- Closes the motor end of a slide channel and holds the ball screw's thrust bearings.
- Datum: the channel's end face and underside, on its centreline.
- Mounting face: flat, at height 0; the slide is bolted down on it, and it runs on under the block, by 14 on one axis of the robot and by the full 40 on the other, where it goes on under the motor bracket too.
- Channel: 85 wide, 52.4 between walls, rail shoulder up to height 10; the rail, up to height 16.5, ends 3 short of the end face; M5 threads 13 deep at ±35.5, height 23.5.
- Screw axis: height 36. Bearings: a pair, each 10 x 26 x 8, starting 22 from the datum. The axis must be adjustable to the nut when fitted.
- Cap over the bearings: four M3 on a 32 circle, on the outer face at 40.
- Motor bracket on the same face: M5 at ±36, height 42.
- Cover strip: 44 wide, underside at height 51.5, overlapping by 13; two M3 at ±16, 7 in.
- Urethane end stop round the screw, 22.5 outside, with a steel ring 16 x 22 x 1.5 behind it.
- Loads: 310 N along the screw, both ways, and runs of 3.8 J into the end stop.
- 300 a year, in flux smoke.

Thrust, alignment and the end stop all meet on one axis, so the block is milled from solid 6061 and its bores share that axis.

The 26 mm seat is bored 18 deep from the outer face and ends on a shoulder down to a 20 mm hole. That shoulder takes thrust toward the slide, and the cap takes it the other way. On the slide side a 22 mm bore, 4 deep, holds the stop; the steel ring in it bridges the 20 mm hole on a 1 mm ledge.

A spigot 2 long enters the channel with 0.3 of play a side. It places the block roughly and lets it be shifted until the screw runs freely, before two M5 x 40 are tightened. Their heads are sunk 10, which leaves 10 of thread in the channel. They also take the blow from the end stop, which has to be tested.

The block's underside is milled back to 0.5 above the channel's. If it were flush, the block couldn't be set lower: the 0.25 that the screws' holes allow would make it stand that much proud and bear on the mounting face. At the lowest setting 0.25 stays free, less the paint. The motor bracket's designer is asked to mill its underside, at height 0, back by the same 0.5: the cap centres the bracket on the block, so it goes down with it, and on one axis it would bear on the mounting face too.

The strip lies in a pocket 44.8 wide, open at the top, that ends 14 in, ahead of the bearing seat. The body is 85 wide and 67.5 high with 12 mm bevels, and is painted against flux.

CAD program (CadQuery, mm):

```python
"""Bearing block."""

import math
import cadquery as cq

SIDES = (-1, 1)
PITCH = {3: 0.5, 5: 0.8}
CLEAR = {5: 5.5}
SINK = {5: 9.5}
LEAD_IN = 0.5
SLIDE_W = 85
WALL_IN = 26.2
SLIDE_H = 53.5
PORT_X = 35.5
PORT_Z = 23.5
SCREW_Z = 36
DATUM_TOP = 10
STRIP_W, STRIP_T, STRIP_OVER = 44, 2, 13
STRIP_Z, STRIP_HOLE_X, STRIP_HOLE_Y = SLIDE_H - STRIP_T, 16, 7
SPIGOT = 2
HOUSING_H, HOUSING_L, HOUSING_BEVEL, HOUSING_SINK, PAIR_Y = 68, 40, 12, 10, 22
HOUSING_LOW = 0.5  # the underside clears the mounting face, so that the block can be set lower
CAP_HOLES = [(16 * math.cos(a), 16 * math.sin(a)) for a in map(math.radians, (45, 135, 225, 315))]
BRACKET_HOLES = [(s * 36, 42) for s in SIDES]
BUMPER_D = 22
BUMPER_GRIP = 4


def drill(body, plane, points, d, depth):
    """Holes that enter at the plane and go along its normal."""
    return body.cut(cq.Workplane(plane).pushPoints(points).circle(d / 2).extrude(depth))


def tap(body, plane, points, size, depth):
    """A blind thread, and the core hole that runs on under it."""
    body = drill(body, plane, points, size, depth)
    return drill(body, plane, points, round(size - PITCH[size], 1), depth + 2 * PITCH[size])


def counterbore(body, plane, points, size, sink, depth):
    body = drill(body, plane, points, CLEAR[size], depth)
    return drill(body, plane, points, SINK[size], sink)


def spigot():
    """Enters the channel between its walls; its play lets the block be set to the ball screw before it is tightened."""
    low, high = DATUM_TOP + 0.3, STRIP_Z - 1
    return (
        cq.Workplane("XZ")
        .center(0, (low + high) / 2)
        .rect(2 * (WALL_IN - 0.3), high - low)
        .extrude(SPIGOT)
        .edges("|Y")
        .fillet(3)
    )


def strip_recess():
    y0, y1 = -5, STRIP_OVER + 1
    return (
        cq.Workplane("XY", origin=(0, (y0 + y1) / 2, STRIP_Z))
        .rect(STRIP_W + 0.8, y1 - y0)
        .extrude(HOUSING_H - STRIP_Z)
        .edges("|Z")
        .fillet(3.2)
    )


def bore():
    """The bumper seat, the screw passage and the bearing seat, with their lead-ins."""
    bumper_r, passage_r, bearing_r = BUMPER_D / 2, 10, 13
    return (
        cq.Workplane("XY", origin=(0, 0, SCREW_Z))
        .polyline([
            (0, -SPIGOT),
            (bumper_r + LEAD_IN, -SPIGOT),
            (bumper_r, -SPIGOT + LEAD_IN),
            (bumper_r, -SPIGOT + BUMPER_GRIP),
            (passage_r, -SPIGOT + BUMPER_GRIP),
            (passage_r, PAIR_Y),
            (bearing_r, PAIR_Y),
            (bearing_r, HOUSING_L - LEAD_IN),
            (bearing_r + LEAD_IN, HOUSING_L),
            (0, HOUSING_L),
        ])
        .close()
        .revolve(360, (0, 0, 0), (0, 1, 0))
    )


housing = (
    cq.Workplane("XZ")
    .polyline([
        (SLIDE_W / 2, HOUSING_LOW),
        (SLIDE_W / 2, HOUSING_H - HOUSING_BEVEL),
        (SLIDE_W / 2 - HOUSING_BEVEL, HOUSING_H),
        (-SLIDE_W / 2 + HOUSING_BEVEL, HOUSING_H),
        (-SLIDE_W / 2, HOUSING_H - HOUSING_BEVEL),
        (-SLIDE_W / 2, HOUSING_LOW),
    ])
    .close()
    .extrude(-HOUSING_L)
    .edges("|Y")
    .fillet(1)
    .union(spigot())
    .cut(strip_recess())
    .cut(bore())
)

cap_face = cq.Plane(origin=(0, HOUSING_L, 0), xDir=(1, 0, 0), normal=(0, -1, 0))
strip_face = cq.Plane(origin=(0, STRIP_HOLE_Y, STRIP_Z), xDir=(1, 0, 0), normal=(0, 0, -1))

housing = tap(housing, cap_face, [(x, SCREW_Z + z) for x, z in CAP_HOLES], 3, 8.5)
housing = counterbore(housing, cap_face, [(s * PORT_X, PORT_Z) for s in SIDES], 5, HOUSING_SINK, HOUSING_L)
housing = tap(housing, cap_face, BRACKET_HOLES, 5, 12)
housing = tap(housing, strip_face, [(s * STRIP_HOLE_X, 0) for s in SIDES], 3, 7.5)

result = housing
```
